Inside a hand spray for kitchens, this part opens the water when a lever pushes it in by 2.5 mm, and a spring, 11 mm outside and 7.8 mm inside, shuts it again. From the valve's seat, the 8.6 mm mouth of an 8 mm bore, the supply enters 6.5 mm toward the lever and the bore is smooth from 12.3 to 22.5 mm; the lever's 7 mm round rod waits 33.2 mm away when shut. On the other side lies a chamber, 15 mm wide and from 10.5 mm onward 11.5 mm wide, whose end wall, 19.5 mm from the seat, supports the spring, which is 13 mm long when open. An 11 x 5 x 2 mm washer closes the seat and a 5.5 x 1.5 mm O-ring seals the bore, at up to 10 bar and 80 °C. The hand should not have to fight the pressure, and the spring pushes with up to 112 N; 3,000 a year.

To keep pressure off the hand, I let the water stand between washer and O-ring. It pushes on 58 mm² one way and 50 mm² the other, so at 10 bar only 8 N is left on the shut valve. Once it opens, the balance is gone: the water fills the chamber too and pushes the stem out at the lever with up to 50 N. The stem meets the lever 12.5 mm from its pivot and the fingers pull some 80 mm from it, so the hand still holds about 8 N of pressure besides the spring. That misses the brief. The tail must go on at 7.94 mm through the chamber's end wall into the open air, sealed there by a second 5.5 x 1.5 mm O-ring in an 8 mm bore, so that the water in the chamber finds 50 mm² to push on both ways. The wall must grow outward to 8 mm thick to cover the O-ring's travel, and the spring must clear the thicker tail: 11 mm outside, of 1.25 mm stainless wire, with 5 working coils and 25 mm long when free, it still pushes the shut valve with 44 N.

The stem is turned from brass bar and chromed, 49.4 mm long. Its guided part is 7.94 mm in the 8 mm bore, with a groove of 5.6 mm root that squeezes the O-ring by 20%. Toward the seat it narrows to a 5 mm waist, leaving 31 mm² for the water. The washer snaps over a 6.5 mm lip and lies against an 11.5 mm flange, whose back takes the spring. A 6 mm tail keeps the spring central and ends 0.8 mm short of the chamber's wall in the open position, so the lever can overtravel slightly.

The outer end is a half ball, because the lever tilts as it pushes and would dig in with an edge.

The model, in CadQuery:

```python
"""Valve stem in its open position, z toward the lever; z = 0 is the middle of the supply's port, 6.5 mm from the valve's seat."""

from math import cos, radians, sin, tan
import cadquery as cq

GUN_BORE = 8
PIVOT_X = 12.5
PIVOT_Z = -12.5
LEVER_D = 7
LEVER_R = 10.5
LEVER_TAIL = 8.5
LEVER_FOOT = 13.5
LEVER_LEAN = 10
OVERTRAVEL = 0.8
STEM_FACE = -8.7
GUN_WASHER_T = 2
STEM_RING = 9.5
SPRING_L = 13
SPRING_X = -26


def groove(root, z, cord):
    """An O-ring groove centred on z."""
    return (
        cq.Workplane("XY", origin=(0, 0, z - 0.7 * cord))
        .circle(root / 2 + 1.5 * cord)
        .circle(root / 2)
        .extrude(1.4 * cord)
    )


d, head = GUN_BORE - 0.06, STEM_FACE - GUN_WASHER_T
lean = radians(LEVER_LEAN)
tip = PIVOT_X - LEVER_TAIL + LEVER_FOOT - (PIVOT_Z + LEVER_R) * -tan(lean) + (LEVER_R - (LEVER_D + d) / 2) / cos(lean) + d / 2

stem = (
    cq.Workplane("XZ")
    .moveTo(0, SPRING_X + OVERTRAVEL)
    .lineTo(6 / 2, SPRING_X + OVERTRAVEL)
    .lineTo(6 / 2, SPRING_X + SPRING_L)
    .lineTo(11.5 / 2, SPRING_X + SPRING_L)
    .lineTo(11.5 / 2, head)
    .lineTo(5 / 2, head)
    .lineTo(5 / 2, STEM_FACE)
    .lineTo(6.5 / 2, STEM_FACE)
    .lineTo(6.5 / 2, STEM_FACE + 0.5)
    .lineTo(5 / 2, STEM_FACE + 1.5)
    .lineTo(5 / 2, 3.5)
    .lineTo(d / 2, 5)
    .lineTo(d / 2, tip - d / 2)
    .threePointArc((d / 2 * cos(radians(45)), tip - d / 2 + d / 2 * sin(radians(45))), (0, tip))
    .close()
    .revolve(360, (0, 0, 0), (0, 1, 0))
    .cut(groove(5.6, STEM_RING, 1.5))
)

result = stem
```
